Lower housing for the gearbox that turns a side brush, working in dust and hair. Datum: brush axis at floor level, z up, x toward the motor.

Inside are an acetal output gear, 25.1 mm across, with a 6 mm shaft pointing down and its lower face at z 21.7; a second gear, 24.6 mm across, on a 2 × 10 mm steel pin at x 14.75, also ending at z 21.7; and a motor pinion at x 29.25, down to z 23.2. A lid closes it at z 29.2.

The robot's floor plate, z 16 to 18, has a 10.4 mm hole for the shaft. Three posts with pilots for 2.2 mm screws end at z 27.4, at (18, ±17.8) and (−17.8, 0). On the brush below lies a 1.1 mm felt ring at z 13.4, to be squeezed by 0.1 mm. The output runs at 190 rpm, with 0.12 N m when jammed. We build 120,000 a year.

The case is also the output shaft's bearing. An acetal shaft runs dry on nylon, so moulded PA6 saves a separate bush.

A 10 mm spigot goes down through the floor plate to z 14.3, where it squeezes the felt by 0.1 mm. The brush's weight and the felt push the output gear down through its 0.1 mm of play onto its pad, and the gap is then (21.7 − 13.4) − (21.6 − 14.3) = 1.0 mm. Ending at z 14.4, the spigot would leave 1.1 mm, the felt's full thickness, and no squeeze. Its bore is 6.2 mm at the top and tapers with the shaft. The shaft is guided over 7.3 mm, which keeps the brush upright when a tuft catches; a jam puts 0.12 / 0.01225 = 10 N on the gear.

The body is a long oval, 29.4 mm wide, with 1.5 mm walls that clear the output gear by about 0.6 mm. Raised pads under both gears end at z 21.6, so the gears touch only there, with 0.1 mm of play. The pin stands in a blind 2.02 mm hole, so no dust gets in beside it.

A 1.8 mm flange lies on the three posts, level with the rim. The lid goes on top, and the same three screws clamp both.

The model, in CadQuery:

```python
"""Brush case."""

import cadquery as cq

DRAFT, BOSS_DRAFT = 0.6, 1.0
SMALL_CLEAR = 2.5
LEAD_IN = 0.3
FIRST = (0.5, 10, 48, 0.4)
SECOND = (0.5, 10, 49, 0.4)
PIN_SEAT = 2.02
FIRST_AT = FIRST[0] * (FIRST[1] + FIRST[2]) / 2
SECOND_AT = FIRST_AT + SECOND[0] * (SECOND[1] + SECOND[2]) / 2
BRUSH_CASE_R = 14.7
BRUSH_CASE_Z = 19.2
BRUSH_LID_Z = 29.2
BRUSH_EARS = [(18.0, 17.8), (18.0, -17.8), (-17.8, 0.0)]
BRUSH_SHAFT_D = 6.0
BRUSH_SPIGOT = 10.0
BRUSH_DRIVE_Z = (8.8, 13.4)


def level(z):
    return cq.Workplane("XY", origin=(0, 0, z))


def brush_plan(inset):
    r = BRUSH_CASE_R - inset
    return level(BRUSH_LID_Z).center(SECOND_AT / 2, 0).slot2D(SECOND_AT + 2 * r, 2 * r)


floor, pin = BRUSH_CASE_Z + 2.2, (SECOND_AT - FIRST_AT, 0)
lid = level(BRUSH_LID_Z)

part = (
    brush_plan(0).extrude(BRUSH_CASE_Z - BRUSH_LID_Z, taper=BOSS_DRAFT)
    .union(lid.center(18, 0).rect(6, 35.6).extrude(-1.8, taper=BOSS_DRAFT))
    .union(lid.center(-8.9, 0).rect(17.8, 6).extrude(-1.8, taper=BOSS_DRAFT))
    .union(lid.pushPoints(BRUSH_EARS).circle(6.8 / 2).extrude(-1.8, taper=BOSS_DRAFT))
    # squeezes the felt even when the gear rests on its pad
    .union(
        level(BRUSH_CASE_Z)
        .circle(BRUSH_SPIGOT / 2)
        .extrude(BRUSH_DRIVE_Z[1] + 0.9 - BRUSH_CASE_Z, taper=DRAFT)
    )
    .cut(brush_plan(1.5).extrude(floor - BRUSH_LID_Z, taper=DRAFT))
    .union(level(floor - 0.5).circle(9 / 2).extrude(0.7))
    .union(level(floor - 0.5).center(*pin).circle(4 / 2).extrude(0.7))
    .cut(
        level(floor + 1)
        .circle((BRUSH_SHAFT_D + 0.2) / 2)
        .extrude(BRUSH_DRIVE_Z[1] - floor - 1, taper=0.5)
    )
    .cut(level(BRUSH_CASE_Z + 1.1).center(*pin).circle(PIN_SEAT / 2).extrude(floor - BRUSH_CASE_Z - 0.1))
    .cut(
        level(floor + 0.2)
        .center(*pin)
        .circle(PIN_SEAT / 2 + LEAD_IN)
        .extrude(-LEAD_IN, taper=45)
    )
    .cut(lid.pushPoints(BRUSH_EARS).circle(SMALL_CLEAR / 2).extrude(-2))
)

result = part
```
